In the head of a wafer robot, a belt pulley turns on an upright axle at each end of the drive. This part stands the axle on the head's flat floor and lets the belt be tensioned.

Datum: the axle's centre on the floor; "ahead" is the way the belts pull.
- The axle's end is 6.01 mm in diameter, under a collar that rests 5 mm above the floor. It must not turn or loosen.
- The pulley, 25 mm across, starts 6 mm up.
- At worst two belts pull with 100 N each, centred 11 and 24 mm up.
- The axle must be adjustable by 2 mm along the belts, from above, with the pulley fitted.
- Free floor: 37 mm ahead, 15 behind, 15 to one side and 23 to the other.
- 120 a year.

A flat bar, 42 x 14 x 5 mm, fits the floor space at both ends. Its thickness puts the top face under the axle's collar. The axle is pressed into a 5.97 mm hole, a 0.04 mm interference that needs no screw.

Two slots for M3 screws allow the 2 mm of adjustment. They lie 18 and 28 mm ahead of the axle. Even at the end of its travel, the nearer screw's head stays more than 1 mm outside the pulley's rim, so a key reaches it from above. Two screws in line also keep the foot from swinging.

The belts tip the axle with 100 × 21.5 + 100 × 8.5 = 3000 N mm about the bar's mid-plane. Beside the axle's hole, 8 mm of width remains, and the stress is about 90 MPa. That is well below the yield of 6061, which mills quickly and is then anodised.

The model, in CadQuery:

```python
"""Axle foot. Slotted, to tension a reach belt."""

import cadquery as cq

TENSION = 2  # how far the slotted mounts of the reach drive move
AXLE_D, AXLE_FOOT_T, AXLE_SCREWS = 6, 5, (18, 28)
CLEARANCE = {2: 2.4, 2.5: 2.9, 3: 3.4, 4: 4.5, 5: 5.5, 6: 6.6}

foot = (
    cq.Workplane("XY", origin=(0, -8, 0))
    .box(14, AXLE_SCREWS[1] + 6 + 8, AXLE_FOOT_T, centered=(True, False, False))
    .edges("|Z")
    .fillet(2)
    .faces(">Z")
    .workplane(origin=(0, 0, 0))
    .cskHole(AXLE_D - 0.03, AXLE_D + 0.6, 90)
    .pushPoints([(0, y) for y in AXLE_SCREWS])
    .slot2D(TENSION + CLEARANCE[3], CLEARANCE[3], 90)
    .cutThruAll()
)

result = foot
```
